Design the tube between a robot's elbow housing and its rolling wrist. Its weight hangs far out on the arm.

Measure forwards from the elbow housing's front face.

- A reducer lies on that face: flange 250 across, 20 thick, with a 199 pilot 4 mm further. Twelve M10 on circle 233, evenly spaced with two astride the top, go through your part and the flange into the housing.
- Inside, a flange 158 across turns between 27 and 45; from there a shaft of 99 runs forwards.
- A bearing, 100 × 140 × 20, carries that shaft from 726 to 746, with a seal of the same diameters, 12 wide, in front. It must line up with the reducer.
- Customers want two M8 threads on top for hoses. A gauge sets the wrist's zero: it spans a hole in the wrist and one in your part, where its 8 mm pin goes in on top at 718.

The bearing pushes sideways with up to 10 kN. Weld spatter, grease. 1,000 a year.

Weight decides the material: aluminium A356, at little more than a third of iron's density. The shape is round and hollow with a thick end, which suits a sand casting round one core.

The tube is 158 outside with a wall of 10. Near the rear ring, 652 mm behind the bearing, 10 kN bends it with 10,000 × 652 / 161,900 = 40 MPa.

The rear ring is 275 across. Its recess is 19.5 deep for the 20 mm flange, so the screws clamp the reducer and not the rim. Their heads are sunk into the ring's front. Beyond the recess the hollow is 192 wide, which clears the turning flange.

Alignment comes from the order of turning. The ring's outside is turned together with the reducer's pilot, and the ring is then held in bored jaws while the front seat is bored. That seat takes bearing and seal in one bore, 32 deep. Two small bosses on top carry the hose threads.

The part in build123d (millimetres):

```python
"""Forearm. Its axis is x, with z up; the elbow housing's front face is at x = -125, and forwards is -x."""

import math
from functools import cache
from typing import NamedTuple
from build123d import *

DRAFT = 1.5  # on all sand castings
STOCK = 3  # on their machined faces
TIGHT = 0.02
WIDE_SLIP = 0.05  # off the large spigots
PITCH = {3: 0.5, 4: 0.7, 5: 0.8, 6: 1, 8: 1.25, 10: 1.5, 12: 1.75, 16: 2}
CLEARANCE = {3: 3.4, 4: 4.5, 5: 5.5, 6: 6.6, 8: 9, 10: 11, 12: 13.5, 16: 17.5}
COUNTERBORE = {4: 8, 5: 10, 6: 11, 8: 15, 10: 18, 12: 20, 16: 26}
SCREW_HEAD = {3: (5.5, 2.5), 4: (7, 3), 5: (8.5, 4), 6: (10, 5), 8: (13, 6), 10: (16, 8), 12: (18, 10), 16: (24, 14)}  # ISO 4762: head, key
PIN = (10, 20)  # the dowels that clock every flange from the base to the tool
PIN_LAND, PIN_WAIST = 1.8, 8  # far from a large pilot they are diamond pins, which bear only round the axis
ZERO_D = 8  # for the gauge that sets the wrist's zero; it sits in two reamed holes, one here and one in the wrist
X, Y, Z = Vector(1, 0, 0), Vector(0, 1, 0), Vector(0, 0, 1)


def facing(way, x=0.0, y=0.0, z=0.0):
    """The plane through a point that looks along an axis."""
    return Plane((x, y, z), x_dir=Y if abs(way.X) > 0.5 else X, z_dir=way)


def flipped(plane):
    return Plane(plane.origin, x_dir=plane.x_dir, z_dir=-plane.z_dir)


def polar(r, angle):
    return r * math.cos(math.radians(angle)), r * math.sin(math.radians(angle))


def circle_of(d, count, first=None):
    """Evenly spaced spots; they straddle the x axis unless the first angle is given."""
    return [polar(d / 2, (180 / count if first is None else first) + 360 * k / count) for k in range(count)]


def tangents(circles):
    """Start, end and heading of the straight from each circle (x, y, r) to the next, counter-clockwise; r < 0 is a hollow."""
    lines = []
    for (x0, y0, r0), (x1, y1, r1) in zip(circles, circles[1:] + circles[:1]):
        heading = math.atan2(y1 - y0, x1 - x0) + math.asin((r0 - r1) / math.hypot(x1 - x0, y1 - y0))
        out = Vector(math.sin(heading), -math.cos(heading))
        lines.append((Vector(x0, y0) + out * r0, Vector(x1, y1) + out * r1, heading))
    return lines


def contour(circles):
    """The face inside a belt laid round the circles."""
    if len(circles) == 1:
        x, y, r = circles[0]
        return Face(Wire.make_circle(r, Plane((x, y, 0))))
    lines, edges = tangents(circles), []
    for (x, y, r), (_, arrive, before), (leave, end, after) in zip(circles, lines[-1:] + lines, lines):
        middle = before + ((after - before) % math.tau if r > 0 else -((before - after) % math.tau)) / 2
        edges += [Edge.make_three_point_arc(arrive, (x + r * math.sin(middle), y - r * math.cos(middle)), leave), Edge.make_line(leave, end)]
    return Face(Wire(edges))


def block(circles, z0, z1, edge=0, plane=Plane.XY):
    """A drafted extrusion, widest at z0, its far edge rounded."""
    solid = Solid.extrude_taper(contour(circles), Z * abs(z1 - z0), DRAFT)
    if edge:
        solid = solid.fillet(edge, solid.faces().sort_by(Axis.Z)[-1].edges())
    return plane.offset(z0) * (solid if z1 > z0 else solid.mirror(Plane.XY))


def revolved(points, plane=Plane.XY):
    """A solid from its half section (r, z)."""
    points = [p for p, q in zip(points, points[1:] + points[:1]) if math.dist(p, q) > 1e-6]
    return plane * Solid.revolve(Face(Wire.make_polygon([(r, 0, z) for r, z in points])), 360, Axis.Z)


class Round(NamedTuple):
    """A turned shape: from z = start, steps (diameter, up to z) outside and inside; every outer corner has a lead-in."""

    start: float
    outside: list
    inside: list = ()
    edge: float = 0.5

    def line(self, steps, way):
        points, z0 = [], self.start
        for k, (d, z1) in enumerate(steps):
            drops = [way * (d - steps[j][0]) / 2 if 0 <= j < len(steps) else self.edge for j in (k - 1, k + 1)]
            c0, c1 = (min(max(drop, 0), self.edge) if d else 0 for drop in drops)
            points += [(d / 2 - way * c0, z0), (d / 2, z0 + c0), (d / 2, z1 - c1), (d / 2 - way * c1, z1)]
            z0 = z1
        return points

    @property
    def end(self):
        return self.outside[-1][1]

    def section(self):
        return self.line(self.outside, 1) + self.line(self.inside or [(0, self.end)], -1)[::-1]

    def solid(self, plane=Plane.XY):
        return revolved(self.section(), plane)


class Bore(NamedTuple):
    """A round seat or, with no depth, a face; metal is cleared from `over` above the plane, and `island` is left as a spigot."""

    name: str
    plane: Plane
    d: float
    depth: float = 0
    over: float = 6
    lead: float = 0
    island: float = 0

    def solids(self):
        r, inner = self.d / 2, self.island / 2
        mouth = [(r, -self.lead), (r + self.lead, 0), (r + self.lead, 0.01), (r, 0.01)] if self.lead else []
        if self.island and self.lead:
            return [revolved([(inner, -self.depth), (r, -self.depth), (r, self.over), (inner - self.lead, self.over), (inner - self.lead, 0), (inner, -self.lead)], self.plane)]
        return [revolved([(inner, -self.depth), (r, -self.depth), *mouth, (r, self.over), (inner, self.over)], self.plane)]


class Holes(NamedTuple):
    """Drilled holes, of full size to `depth`; tapped at that size to `thread`; kind: drill, flat (bottomed) or ream."""

    name: str
    plane: Plane
    spots: list
    d: float
    depth: float
    over: float = 0
    thread: float = 0
    kind: str = "drill"
    fine: float = 0

    @property
    def pitch(self):
        return self.fine or PITCH[self.d]

    @property
    def drill(self):
        return round(self.d - self.pitch + 0.01, 1) if self.thread else round(self.d - 0.2, 1) if self.kind == "ream" else self.d

    @property
    def sized(self):
        """How deep the tap or the reamer goes."""
        return self.depth - 0.5 if self.kind == "ream" else self.thread

    def solids(self):
        r, top = self.drill / 2, self.over + 0.5
        point = 0 if self.kind == "flat" else r / math.tan(math.radians(59))
        step = [(r, -self.sized), (self.d / 2, -self.sized)] if self.sized else []
        hole = revolved([(0, -self.depth - point), (r, -self.depth), *step, (self.d / 2, top), (0, top)])
        return [self.plane * Pos(x, y) * hole for x, y in self.spots]

    def threads(self):
        ends = [[tuple(self.plane.from_local_coords((x, y, z))) for z in (0, -self.thread)] for x, y in self.spots]
        return [{"male": False, "d": self.d, "pitch": self.pitch, "from": a, "to": b} for a, b in ends]


def tapped(name, plane, spots, m, thread, fine=0):
    return Holes(name, plane, spots, m, thread + math.ceil(2 * (fine or PITCH[m])), thread=thread, fine=fine)


class Screws(NamedTuple):
    """A set of cap screws. Its plane lies on the tapped piece and looks toward the heads, `grip` away."""

    m: int
    length: int
    grip: float
    spots: list

    def taps(self, name, plane, through=0):
        return tapped(name, plane, self.spots, self.m, math.ceil(max(self.length - self.grip, through) + 2 * PITCH[self.m]))

    def holes(self, name, plane, sunk=0, thick=None):
        seat = plane.offset(self.grip)
        seats = [Holes(name + " seats", seat, self.spots, COUNTERBORE[self.m], 0, sunk, kind="flat")] if sunk else []
        return [*seats, Holes(name, seat, self.spots, CLEARANCE[self.m], (thick or self.grip) + 1)]

    def placed(self, *places):
        return [place * Pos(x, y, self.grip) * make_cap_screw(self.m, self.length) for place in places for x, y in self.spots]

    @property
    def bought(self):
        return f"ISO4762 M{self.m}x{self.length}"


class Pins(NamedTuple):
    """The dowels of a flange. Their plane lies on the piece that they are pressed into and looks toward its mate."""

    spots: list
    diamond: bool = False

    def seats(self, plane):
        return Holes("dowel seats", plane, self.spots, PIN[0] - TIGHT, PIN[1] / 2 + 1, kind="ream")

    def holes(self, plane):
        return Holes("dowel holes", flipped(plane), [(x, -y) for x, y in self.spots], PIN[0] + WIDE_SLIP, PIN[1] / 2 + 2, kind="ream")

    def placed(self, *places):
        pin = make_diamond_pin() if self.diamond else make_dowel(PIN)
        return [place * Pos(x, y, -PIN[1] / 2) * Rot(0, 0, math.degrees(math.atan2(y, x))) * pin for place in places for x, y in self.spots]


class Reducer(NamedTuple):
    """A two-stage cycloidal unit. z = 0 is the carrier's output face; the input comes from +z."""

    ratio: float
    case: Round
    carrier: Round
    input: Round
    case_screws: Screws
    carrier_screws: Screws
    pin_angle: float = 0
    diamond: bool = False

    @property
    def faces(self):
        """Front and back of the case's flange."""
        return self.case.outside[0][1], self.case.outside[1][1]

    @property
    def pin(self):
        """The dowel between two of the carrier's screws."""
        return Pins([polar(math.hypot(*self.carrier_screws.spots[0]), self.pin_angle)], self.diamond)


R_REDUCER = Reducer(36.75, Round(3, [(199, 7), (250, 27), (199, 72)], [(170.1, 15), (182.1, 60), (170.1, 72)]),
                    Round(0, [(170, 15.05), (182, 59.95), (170, 70)], [(110, 5), (60.1, 30), (72.1, 55), (60.1, 70)]),
                    Round(20, [(60, 30.05), (72, 54.95), (60, 73), (90, 85)], [(42, 80), (50, 85)]),
                    Screws(10, 75, 53, circle_of(233, 12)), Screws(10, 70, 55, circle_of(136, 8)))
ROLL_BEARING = (100, 140, 20)
ROLL_SEAL = (100, 140, 12)
R_ZERO = -843
FRONT = -125
FOREARM_D, FOREARM_END, FOREARM_RING_D, FOREARM_RING = 158, -883, 275, -190
FOREARM_BOSSES = (-796, -702)


def zero_hole(plane, depth=10):
    return Holes("zero hole", plane, [(0, 0)], ZERO_D, depth, kind="ream")


def turned(shape, *cuts):
    with BuildPart() as part:
        with BuildSketch(Plane.XZ):
            add(Face(Wire.make_polygon(list(dict.fromkeys(shape.section())))))
        revolve(axis=Axis.Z)
        for cut in cuts:
            add(cut if isinstance(cut, Solid) else cut.solids(), mode=Mode.SUBTRACT)
    return part.part


ALONG = facing(X)


def forearm_outside():
    r, ring = FOREARM_D / 2, FOREARM_RING_D / 2 + STOCK
    with BuildPart() as part:
        add(revolved([(0, FOREARM_END - STOCK), (r, FOREARM_END - STOCK), (r, FOREARM_RING - 19), (r + 3, FOREARM_RING - 12), (r + 10, FOREARM_RING - 9), (ring - 8, FOREARM_RING), (ring, FOREARM_RING + 8), (ring, FRONT + STOCK), (0, FRONT + STOCK)], ALONG))
        for x in FOREARM_BOSSES:
            add(block([(x, 0, 16)], r - 8, r + 8, 2))
    return part.part


def forearm_rooms():
    seat = FOREARM_END + ROLL_SEAL[2] + ROLL_BEARING[2]
    return [revolved([(0, -920), (66.5, -920), (66.5, seat + 14), (69, seat + 30), (69, -176), (96, -174), (96, -142), (121, -142), (121, -90), (0, -90)], ALONG)]


FOREARM_BACK, FOREARM_FRONT = facing(X, FRONT - 0.5), facing(-X, FOREARM_END)
FOREARM_TURNED = [
    Bore("back face", FOREARM_BACK, FOREARM_RING_D + 10),
    Bore("ring, from which the far seat is bored", FOREARM_BACK, FOREARM_RING_D + 10, FRONT - FOREARM_RING, island=FOREARM_RING_D),
    Bore("reducer flange's recess", FOREARM_BACK, 251, 19.5, 0.5, 1),
    Bore("reducer pilot", FOREARM_BACK.offset(-19.5), R_REDUCER.case.outside[0][0], 8, 0.5, 1),
    Bore("front face", FOREARM_FRONT, FOREARM_D + 10),
    Bore("bearing and seal seat", FOREARM_FRONT, ROLL_BEARING[1] - TIGHT, ROLL_SEAL[2] + ROLL_BEARING[2], 0.5, 1),
]
FOREARM_HOLES = [*R_REDUCER.case_screws.holes("ring screws", facing(-X, FRONT), 19, 36), tapped("equipment threads", facing(Z, z=FOREARM_D / 2 + 8), [(x, 0) for x in FOREARM_BOSSES], 8, 10),
                 zero_hole(facing(Z, R_ZERO, 0, FOREARM_D / 2), 8)]


@cache
def make_cap_screw(m, length):
    head, key = SCREW_HEAD[m]
    tip = min(0.12 * m, 0.6)
    with BuildPart() as part:
        add(revolved([(0, -length), (m / 2 - tip, -length), (m / 2, tip - length), (m / 2, 0), (head / 2, 0), (head / 2, 0.9 * m), (head / 2 - 0.09 * m, m), (0, m)]))
        with BuildSketch(Plane.XY.offset(m)):
            RegularPolygon(key / 2, 6, major_radius=False)
        extrude(amount=-0.55 * m, mode=Mode.SUBTRACT)
    return part.part


@cache
def make_dowel(size):
    return turned(Round(0, [size], edge=0.8))


@cache
def make_diamond_pin():
    """Its upper half is relieved along x."""
    (d, length), waist = PIN, PIN_WAIST / 2
    tip = waist * math.sqrt(d ** 2 - PIN_LAND ** 2) / (PIN_WAIST - PIN_LAND)
    with BuildPart() as part:
        add(make_dowel(PIN))
        with BuildSketch(Plane.XY.offset(length / 2)):
            Circle(d)
            Polygon((waist, 0), (0, tip), (-waist, 0), (0, -tip), mode=Mode.SUBTRACT)
        extrude(amount=length, mode=Mode.SUBTRACT)
    return part.part


outside = forearm_outside()
rooms = forearm_rooms()
cuts = FOREARM_TURNED + FOREARM_HOLES
ribs = ()

with BuildPart() as part:
    add(outside)
    for room in rooms:
        add(room, mode=Mode.SUBTRACT)
    for rib in ribs:
        add(rib)
    for cut in cuts:
        add(cut.solids(), mode=Mode.SUBTRACT)

result = part.part
```
